Each drive motor of our robotic mower sits on a moulded mount that plugs into the side wall of a watertight tub. We need the seal between mount and wall.

Measure from the axle's centre. The wall has a 47.6 mm bore, and the mount's spigot in it is 47.2 mm across. Two M4 bolts pass 23 mm to either side and 19 mm above the centre, two 3.5 mm screws 23 mm to either side and 19 mm below. The bolts go through the wall to nuts inside the tub, with a bonded seal under each head; the screws end in blind holes. The mount's face is 55 mm high with 7 mm corners. Hard stops on it begin 30.2 mm fore and aft of the centre and hold the two faces 1.3 mm apart. Both faces are plastic and not perfectly flat. Nothing moves here, but rain and wet grass are thrown at it. 40,000 a year.

The stops fix the gap at 1.3 mm, and the moulded faces are uneven, so the seal must be soft enough to follow them without bowing the plastic. Closed-cell sponge, 2 mm thick, is squeezed by 35% in that gap and does not soak up water.

It is flat and has one thickness, so a rule die cuts it from sheet. The outline is 60 × 55 mm, which leaves 0.2 mm to the stops at each end, with the mount's 7 mm corners. The bore is 47.6 mm like the wall's. That leaves the narrowest land, 3.7 mm, above and below the bore.

The four fastener holes are 4.2 mm, only just over the M4 bolts. About 3.9 mm of sponge stays between each of them and the bore, so water that creeps along one of the lower screws still meets a seal. Along a bolt it would run straight through the wall without crossing that sponge, so there the bonded seal under the head has to keep it out.

The model, in CadQuery:

```python
"""Mount gasket."""

import cadquery as cq

GASKET = 2
MOUNT_BOLTS = (46, 38)
MOUNT_HOLE = 47.6
MOUNT_R, MOUNT_GASKET, GASKET_HOLE = 7, (60, 55), 4.2

result = (
    cq.Workplane("XY")
    .box(*MOUNT_GASKET, GASKET, centered=(True, True, False))
    .edges("|Z")
    .fillet(MOUNT_R)
    .faces(">Z")
    .workplane(origin=(0, 0, GASKET))
    .hole(MOUNT_HOLE)
    .faces(">Z")
    .workplane(origin=(0, 0, GASKET))
    .rarray(*MOUNT_BOLTS, 2, 2)
    .hole(GASKET_HOLE)
)
```
